Needed: the wheel that drives the toothed belt of a linear axis, 2,000 a year.

- Belt: AT5, 70 mm wide. Its cords must run 26.3 mm from the shaft's axis, level with the belt's anchorage.
- Torque 32.5 N m in both directions, up to 1,000 rpm, with quick reversals. The belt's runs together pull with up to 3,710 N.
- Belt teeth may carry 35 N per cm of width.
- Shaft: steel, seat 22.035 to 22.048 mm, with a key 6 mm wide whose top stands 13.5 mm from the axis. No play is allowed at reversal.
- A collar and a spacer hold it endways, with faces 72 mm apart.
- The housing's pocket is 57 mm high, and the belt's back needs 1.5 mm outside the teeth.
- Dry halls.

Cords at 26.3 mm radius make a circumference of 165 mm, which is 33 teeth of 5 mm pitch. Counting twelve teeth in mesh, each carries 1,235 / (12 × 7 cm) = 15 N/cm, under half of what the belt allows.

Quick reversals call for a light wheel. In 6061 the plain ring weighs about 0.33 kg; in steel it would be 0.95 kg.

The blank is turned and its bore reamed to 22. The teeth are then hobbed on that bore, so that they run true to the shaft, and the tips are turned to 51.3. A keyway 2.8 deep is broached last and clears the key's top by 0.3 mm.

The bore is smaller than the shaft's seat. Heated to 160 °C, it grows by 22 × 23 × 10⁻⁶ × 140 = 0.07 mm and slides on, then grips without play. The key secures the torque. The edges of bore and teeth have 0.5 mm chamfers.

CAD program (FreeCAD, mm):

```python
"""Drive pulley."""

import math
import FreeCAD as App
import Part
from FreeCAD import Vector

LEAD = 0.5
TOOTH_FLANK = 25
PULLEY_TEETH, PULLEY_D, PULLEY_W = 33, 51.3, 72
GROOVE_W, GROOVE_H = 2.7, 1.25  # AT5 tooth gap at its floor
HUB_D = 22
KEY_B = 6
KEYWAY_DEPTH = 2.8


def both_sides(half):
    """A closed outline from its right half."""
    return [*half, *[(-u, v) for u, v in reversed(half)]]


def polygon_face(points):
    return Part.Face(Part.makePolygon([*points, points[0]]))


def tooth(width, height, flank):
    """A belt tooth or its gap: narrow at y = 0, widening upward."""
    return both_sides([(width / 2, 0), (width / 2 + height * math.tan(math.radians(flank)), height)])


# half section of the blank, with the chamfers of the bore and the teeth
section = both_sides([
    (PULLEY_W / 2 - LEAD, HUB_D / 2),
    (PULLEY_W / 2, HUB_D / 2 + LEAD),
    (PULLEY_W / 2, PULLEY_D / 2 - LEAD),
    (PULLEY_W / 2 - LEAD, PULLEY_D / 2),
])
blank = polygon_face([Vector(r, 0, z) for z, r in section]).revolve(Vector(0, 0, 0), Vector(0, 0, 1), 360)

# the tooth gap runs out past the rim
gap = tooth(GROOVE_W, GROOVE_H + LEAD, TOOTH_FLANK)
floor_r = PULLEY_D / 2 - GROOVE_H
groove = polygon_face([Vector(floor_r + v, u, -PULLEY_W / 2) for u, v in gap]).extrude(Vector(0, 0, PULLEY_W))
grooves = [
    groove.rotated(Vector(0, 0, 0), Vector(0, 0, 1), i * 360 / PULLEY_TEETH)
    for i in range(PULLEY_TEETH)
]

keyway = Part.makeBox(HUB_D / 2 + KEYWAY_DEPTH, KEY_B, PULLEY_W, Vector(0, -KEY_B / 2, -PULLEY_W / 2))

result = blank.cut([*grooves, keyway])
Part.show(result)
```
